The head of a reception robot wears a coloured band over its crown, in a front and a rear piece. This is the front one.

Datum: the head's parting plane and middle; heights from the upper edge of the face window.
- The head's front skin is 212 mm wide. It bulges to 96 mm ahead of the parting and rises to 72 mm above the window's edge. The band is glued on it and follows its curve.
- The window, 158 mm wide, must stay uncovered. It lies in a recess with sloping flanks, so the head's front skin begins only about 12 mm above the window's edge.
- The rear piece meets it at the parting plane.
- A round button, 34 mm across, is glued on top, centred 19 mm ahead of the parting.
- The band's edges are in plain view at eye level.
- No load but a hand's touch. 200 a year, and the tool must be small and cheap.

Both faces of this piece matter. The inside must follow the head closely enough to glue, and the outside and its edges are seen from close by. A formed sheet takes only one face from its tool, so the band is injection-moulded in ABS and painted. It is small enough for a modest mould.

It is 2.5 mm thick throughout, and its inside lies 0.2 mm off the head's skin for the glue. The foot ends about 4 mm above the window and is about 95 mm wide. Its lowest 8 mm or so stand free over the recess, and take no glue. From the foot the sides flare by 12° each, to about 126 mm at the crown, which leaves ample room for the 34 mm button.

The outline narrows by 1° away from the parting plane, so the piece leaves the mould straight ahead. There are no pegs or clips: glue on the curved face holds it.

The part in build123d (millimetres):

```python
"""Crown band front. The parting plane is y = 0, and ahead is -y; z counts from the floor, with the window's upper edge at z = 1472."""

import math
from functools import cache
from build123d import *

FRONT, BACK = -1, 1
WALL = 2.5
GLUE = 0.2  # bond line
DRAFT, END_DRAFT = 1.5, 1.2  # of the shells, from their parting; of their flat ends
RUN_OUT = 9  # how far a skin runs on past its parting, for the tool
HEAD_HALF = ((0, 1317, 1544, 96, 110, 3.9, 3.2), (45, 1322, 1542, 94, 108, 3.8, 3.2), (75, 1338, 1535, 88, 102, 3.5, 3), (95, 1354, 1521, 79, 90, 2.9, 2.7),
             (103, 1364, 1510, 72, 79, 2.4, 2.4), (106, 1372, 1502, 66, 70, 2.2, 2.2))
HEAD = tuple((-r[0], *r[1:]) for r in HEAD_HALF[:0:-1]) + HEAD_HALF
CROWN_LOW, CROWN_HALF, CROWN_FLARE = 1474.5, 49, 12


def sin(degrees):
    return math.sin(math.radians(degrees))


def tan(degrees):
    return math.tan(math.radians(degrees))


def rounded(corners):
    """A face through corners (x, y) or (x, y, radius)."""
    spots, runs = [Vector(c[:2]) for c in corners], []
    for k, (corner, here) in enumerate(zip(corners, spots)):
        if len(corner) < 3 or not corner[2]:
            runs.append((here,))
            continue
        before, after = (spots[k - 1] - here).normalized(), (spots[(k + 1) % len(spots)] - here).normalized()
        half = before.get_angle(after) / 2
        reach = corner[2] / tan(half)
        runs.append((here + before * reach, here + (before + after).normalized() * (corner[2] / sin(half) - corner[2]), here + after * reach))
    edges = []
    for run, following in zip(runs, runs[1:] + runs[:1]):
        if len(run) > 1:
            edges.append(Edge.make_three_point_arc(*run))
        if (following[0] - run[-1]).length > 1e-6:
            edges.append(Edge.make_line(run[-1], following[0]))
    return upward(edges)


def upward(edges):
    face = Face(Wire(edges))
    return face if face.normal_at().Z > 0 else -face


def both_halves(half):
    """The corners of an outline that is symmetric about x = 0."""
    return [*half, *((-c[0], *c[1:]) for c in reversed(half))]


def grown(corners, by, radii=True):
    """A counter-clockwise outline moved outward."""
    spots, out = [Vector(c[:2]) for c in corners], []
    for k, (corner, here) in enumerate(zip(corners, spots)):
        a, b = (here - spots[k - 1]).normalized(), (spots[(k + 1) % len(spots)] - here).normalized()
        moved = here + Vector(a.Y + b.Y, -a.X - b.X) * (by / (1 + a.dot(b)))
        radius = corner[2] if len(corner) > 2 else 0
        out.append((moved.X, moved.Y, radius and radius + radii * math.copysign(1, a.cross(b).Z) * by))
    return out


@cache
def blend(rows):
    """The row at any share of the way through rows, on curves that never overshoot them."""
    rows = [(*r, 0)[:8] for r in rows]
    steps = [math.hypot(b[0] - a[0], max(abs(v - u) for u, v in zip(a[1:5], b[1:5]))) for a, b in zip(rows, rows[1:])]
    rates = [[(v - u) / h for u, v in zip(a, b)] for a, b, h in zip(rows, rows[1:], steps)]
    slopes = [rates[0], *([2 * p * q / (p + q) if p * q > 0 else 0 for p, q in zip(a, b)] for a, b in zip(rates, rates[1:])), rates[-1]]

    def row(share):
        way, k = share * sum(steps), 0
        while k < len(steps) - 1 and way > steps[k]:
            way, k = way - steps[k], k + 1
        t, h = way / steps[k], steps[k]
        return [(1 + 2 * t) * (1 - t) ** 2 * a + t * (1 - t) ** 2 * h * p + t * t * (3 - 2 * t) * b + t * t * (t - 1) * h * q for a, b, p, q in zip(rows[k], rows[k + 1], slopes[k], slopes[k + 1])]

    return row


def skin_spot(rows, side, share, turn):
    """A point of the front or back skin; turn runs from 0 to pi between its two partings."""
    along, low, high, front, back, full_front, full_back, slant = blend(rows)(share)
    deep, n = (back, full_back) if side == BACK else (front, full_front)
    if 0 < turn < math.pi:
        r = (abs(math.cos(turn)) ** n + math.sin(turn) ** n) ** (-1 / n)
        wide, out = r * math.cos(turn), r * math.sin(turn) * deep
    else:
        wide, out = (1, turn * deep) if turn <= 0 else (-1, (math.pi - turn) * deep)
    across = wide * ((high - low) / 2 - tan(DRAFT) * out)
    return (low + high) / 2 + across, side * out, along + slant * across


def under_skin(rows, side, share, turn, wall):
    """The point that lies wall under the skin, the way along the head there, and the outward normal."""
    step = 0.004
    ahead, behind, left, right = (skin_spot(rows, side, share + i * step, turn + j * step) for i, j in ((1, 0), (-1, 0), (0, 1), (0, -1)))
    along = Vector(*(a - b for a, b in zip(ahead, behind)))
    normal = Vector(*(a - b for a, b in zip(left, right))).cross(along).normalized() * side
    return Vector(skin_spot(rows, side, share, turn)) - normal * wall, along, normal


@cache
def skin(rows, side, wall=0, shut=(False, False), past=0, lying=False, count=32):
    """The front or back half of the head's body, wall under its skin, to past beyond the parting y = 0.
    It runs along z, or along x if lying. A room runs out through an open end, and stops a wall short of a shut one."""
    sections = []
    for k in range(count):
        row = blend(rows)(k / (count - 1))
        over = (RUN_OUT + 2) / row[3 if side == FRONT else 4]
        spots = [under_skin(rows, side, k / (count - 1), -over + j * (math.pi + 2 * over) / 26, wall) for j in range(27)]
        points = [spot for spot, *_ in spots]
        if k in (0, count - 1):
            level = row[0] + (1 if k else -1) * (-wall if shut[k > 0] else wall > 0)
            end = Vector(-row[7], (1 if k else -1) * side * tan(END_DRAFT) * shut[k > 0], 1)
            points = [p + way * ((Vector((row[1] + row[2]) / 2, 0, level) - p).dot(end) / way.dot(end)) for p, way, _ in spots]
        points = [Vector(p.Z, p.Y, p.X) for p in points] if lying else points
        sections.append(Wire([Edge.make_spline(points, parameters=list(range(27))), Edge.make_line(points[-1], points[0])]))
    return Solid.make_loft(sections).split(Plane((0, -side * past, 0), z_dir=(0, side, 0)))


def drafted(corners, high, angle=3):
    """A prism along -y that narrows away from the parting."""
    return Solid.make_loft([Plane.XZ.offset(y) * rounded(grown(corners, -y * tan(angle), False)).outer_wire() for y in (-1, high)], True)


def head_skin(side, wall=0, past=0):
    return skin(HEAD, side, wall, (True, True), past, True, 40)


@cache
def crown_body(side, above):
    """The head's skin, raised by above, within the band's drafted outline."""
    outline = drafted(both_halves([(CROWN_HALF, CROWN_LOW), (CROWN_HALF + 85 * tan(CROWN_FLARE), CROWN_LOW + 85)]), 130, 1)
    with BuildPart() as body:
        add(head_skin(side, -above))
        add(outline if side == FRONT else outline.mirror(Plane.XZ), mode=Mode.INTERSECT)
    return body.part


side = FRONT

with BuildPart() as band:
    add(crown_body(side, GLUE + WALL))
    add(head_skin(side, -GLUE, 2), mode=Mode.SUBTRACT)

result = band.part
```
